- Sets the mesh of bevel gears in a robot wrist. It lies under the flange of a bearing sleeve and fixes how far the gear on that shaft reaches in.
- Sleeve flange: 99 mm across, on a milled seat 104 mm across.
- Sleeve body through the middle: 70 mm at three places, 75 mm at the fourth. One pattern should serve all.
- Four M5 screws on an 88 mm circle clamp the flange down.
- The gap to fill is nominally 0.5 mm and varies with the housings; the fitter must be able to set it to 0.05 mm.
- It runs in gear oil.
- Four to a robot, 6,000 a year.

A fitter measures the gap and picks one shim, so this is a set of thicknesses 0.05 mm apart, with 0.5 mm in the middle. A single steel ring is stiffer under the flange than a stack of foils.

The ring matches the flange at 99 mm outside. Its 76 mm hole passes the larger sleeve with 0.5 mm all round, and so the 70 mm ones too. Four 5.5 mm holes clear the screws, leaving 3.25 mm of metal inside them and 2.75 mm outside. The screws also keep the ring centred.

It is laser cut from cold-rolled DC01 sheet, whose even thickness does the real work. In oil it needs no coating.

The part in FreeCAD (millimetres):

```python
"""Sleeve shim."""

import math
import FreeCAD as App
import Part
from FreeCAD import Vector

SHIM = 0.5
CLEAR = {3: 3.4, 4: 4.5, 5: 5.5, 6: 6.6, 8: 9, 10: 11, 12: 13.5, 16: 17.5, 20: 22, 24: 26}
TRUNNION_D = 75
SLEEVE_FLANGE = 99
SLEEVE_SCREW_R = 44


def ring(radius, count, first=0):
    angles = [math.radians(first + 360 * k / count) for k in range(count)]
    return [Vector(radius * math.cos(a), radius * math.sin(a), 0) for a in angles]


def sleeve_screws():
    return ring(SLEEVE_SCREW_R, 4, 45)


thickness = SHIM
holes = [(Vector(0, 0, 0), TRUNNION_D + 1), *((at, CLEAR[5]) for at in sleeve_screws())]

part = Part.makeCylinder(SLEEVE_FLANGE / 2, thickness)
for at, d in holes:
    part = part.cut(Part.makeCylinder(d / 2, thickness, at))

result = part
Part.show(result)
```
